We need the backbone of a prosthetic forearm, from elbow drive to wrist. Datum: elbow axis, x to the wrist, z up.

- The elbow is a drum of 25 mm radius. Its lug offers a flat at z = -12, from x = 26.9 to 48, y = -18 to 2.5, less a notch for the switch beyond x = 33, up to y = -9.5. A 3.3 mm fillet joins the flat to the drum.
- The wrist's plate stands at x = 168.5 and can be held at y = ±18, between z = -7.5 and 5.
- A circuit board has holes at x = 81 and 145, y = ±18, underside at z = -1.
- A battery, 68 x 30 x 22 mm, hangs below from x = 58, its top at z = -5.5. Its lead comes up through the middle. Its cradle is held from below by four M3 screws at x = 53 and 131, y = ±10.
- A switch at x = 39.5, z = -13 reaches in to y = -14.4, plus its wires.
- A slip ring, 12.4 mm across, lies on the axis from x = 152, with a plug behind it.

Worst load: 78 N up or down at x = 361. The shell leaves 54 mm of width, and is screwed on from below with two M2.5 at x = 52.2, y = ±17.8. Make 30 a year.

The load bends this part most where the battery's pocket and lead window leave two side rails. At x = 81 the moment is 78 N x 280 mm = 21.8 Nm, and each rail is 5.8 x 8 mm with a 2.5 mm board hole in it, and has a 5.2 x 1.5 mm web beside it. That gives about 250 MPa, not counting the short bosses on top. 6061 would be almost at its yield there, so I use 7075.

It is an 8 mm plate, 42 mm wide, milled from both sides. The pocket goes 6.5 mm deep, which brings the battery up into the plate. The front is open between the rails, 30 mm wide, for the slip ring and its plug.

Two posts rise to z = 9 at the wrist end, so its four M3 screws stand 12.5 mm apart in height and resist the bending. A notch clears the switch. Four M4 screws and two dowels fix the plate to the lug. Its lower rear edge, at x = 25.6, has a chamfer of 1.5 mm x 45°. A sharp edge would cut 0.3 mm into the fillet between drum and lug, and the plate wouldn't lie flat there. With the chamfer its underside starts at x = 27.1, just past the fillet's end at 26.9.

The part in FreeCAD (millimetres):

```python
"""Chassis."""

import math
import FreeCAD as App
import Part
from FreeCAD import Vector

LUG_X = 48
LUG_FROM = -18
SWITCH_ROOM = (33, 47, -9.5)  # lug and chassis are notched behind the main switch: x from, x to, y
LUG_SCREWS, LUG_DOWELS = ((29.5, -13.5), (29.5, -2), (37, -2), (44.5, -2)), ((29.5, -7.75), (40.6, -6.3))
SHELL_POST = (52.2, 17.8)
CHASSIS_X, CHASSIS_Z, CHASSIS_HALF, RAIL_W = (25.6, 168.5), (-12, -4), 21, 6
POST_L, POST_TOP = 13, 9
PLATE_SCREWS = [(y, z) for y in (-18, 18) for z in (-7.5, 5)]
BATTERY_X = 58
BATTERY_L = 68
BATTERY_W = 30
BATTERY_TOP = -5.5
CRADLE_SCREWS = [(x, y) for x in (53, 131) for y in (-10, 10)]
ARM_BOARD_AT = (113, 0, -1)
ARM_BOARD_HOLES = [(x, y) for x in (-32, 32) for y in (-18, 18)]
Z = Vector(0, 0, 1)
PITCH = {2: 0.4, 2.5: 0.45, 3: 0.5, 4: 0.7, 5: 0.8, 6: 1}
PRESS = 0.02


def polygon(points, z):
    """A face through points (x, y) at height z. A third number rounds that corner."""
    edges, ends = [], []
    for before, here, after in zip(points[-1:] + points[:-1], points, points[1:] + points[:1]):
        p, size = Vector(here[0], here[1], z), here[2] if len(here) > 2 else 0
        a = (Vector(before[0], before[1], z) - p).normalize()
        b = (Vector(after[0], after[1], z) - p).normalize()
        half = a.getAngle(b) / 2
        reach = size / math.tan(half)
        ends.append((p + a * reach, p + b * reach))
        if size > 0:
            middle = p + (a + b).normalize() * (size * (1 / math.sin(half) - 1))
            edges.append(Part.Arc(ends[-1][0], middle, ends[-1][1]).toShape())
    for a, b in zip(ends, ends[1:] + ends[:1]):
        if (a[1] - b[0]).Length > 1e-6:
            edges.append(Part.LineSegment(a[1], b[0]).toShape())
    return Part.Face(Part.Wire(Part.sortEdges(edges)[0]))


def plan(points, z0, z1):
    """An outline in x and y, from z0 to z1."""
    return polygon(points, z0).extrude(Vector(0, 0, z1 - z0))


def rectangle(u0, u1, v0, v1, r=0):
    return [(u0, v0, r), (u1, v0, r), (u1, v1, r), (u0, v1, r)]


def cylinder(at, way, d, length):
    return Part.makeCylinder(d / 2, length, Vector(*at), way)


def tapped(at, way, size, depth):
    """A blind thread, and its core hole three pitches deeper."""
    return [cylinder(at, way, size, depth),
            cylinder(at, way, size - PITCH[size], depth + 3 * PITCH[size])]


def arm_board_screws():
    return [(ARM_BOARD_AT[0] + x, y) for x, y in ARM_BOARD_HOLES]


def make_chassis():
    (x0, x1), (z0, z1), half = CHASSIS_X, CHASSIS_Z, CHASSIS_HALF
    inner, (back, front, deep) = half - RAIL_W, SWITCH_ROOM
    body = plan([(x0, LUG_FROM, 2), (back, LUG_FROM, 1), (back, deep, 3.3), (front, deep, 3.3), (front, -half, 2), (x1, -half), (x1, half), (LUG_X, half, 5), (LUG_X - 6, 17, 5), (x0, 17, 2)], z0, z1)
    bosses, cuts = [], []

    corner = Part.makePolygon([Vector(x0, -half, z0), Vector(x0 + 1.5, -half, z0), Vector(x0, -half, z0 + 1.5), Vector(x0, -half, z0)])
    cuts.append(Part.Face(corner).extrude(Vector(0, 2 * half, 0)))  # clears the fillet between drum and lug
    for way in (-1, 1):
        y = min(way * inner, way * half)
        bosses.append(Part.makeBox(POST_L, RAIL_W, POST_TOP - z1, Vector(x1 - POST_L, y, z1)))
        cuts.append(cylinder((SHELL_POST[0], way * SHELL_POST[1], z0), Z, 2.5, z1 - z0))
    for x, y in arm_board_screws():
        bosses.append(cylinder((x, y, z1), Z, 5.6, ARM_BOARD_AT[2] - z1))
        cuts.append(cylinder((x, y, z0), Z, 2.5, 12))
    cuts.append(plan(rectangle(136, x1 + 10, -inner, inner, 5), z0, z1))  # room of the slip ring and its plug
    cuts.append(plan(rectangle(BATTERY_X - 0.3, BATTERY_X + BATTERY_L + 0.3, -BATTERY_W / 2 - 0.2, BATTERY_W / 2 + 0.2, 3.5), z0, BATTERY_TOP))
    cuts.append(plan(rectangle(BATTERY_X + 4, BATTERY_X + 48, -10, 10, 5), z0, z1))  # the battery's lead
    for places, d in ((LUG_SCREWS, 4), (LUG_DOWELS, 3 - PRESS)):
        for x, y in places:
            cuts.append(cylinder((x, y, z0), Z, d, z1 - z0))
    for x, y in CRADLE_SCREWS:
        cuts.append(cylinder((x, y, z0), Z, 3, z1 - z0))
    for y, z in PLATE_SCREWS:
        cuts += tapped((x1, y, z), Vector(-1, 0, 0), 3, 7)

    body = body.multiFuse(bosses).removeSplitter()
    for tool in cuts:
        body = body.cut(tool)
    return body.removeSplitter()


result = make_chassis()
Part.show(result)
```
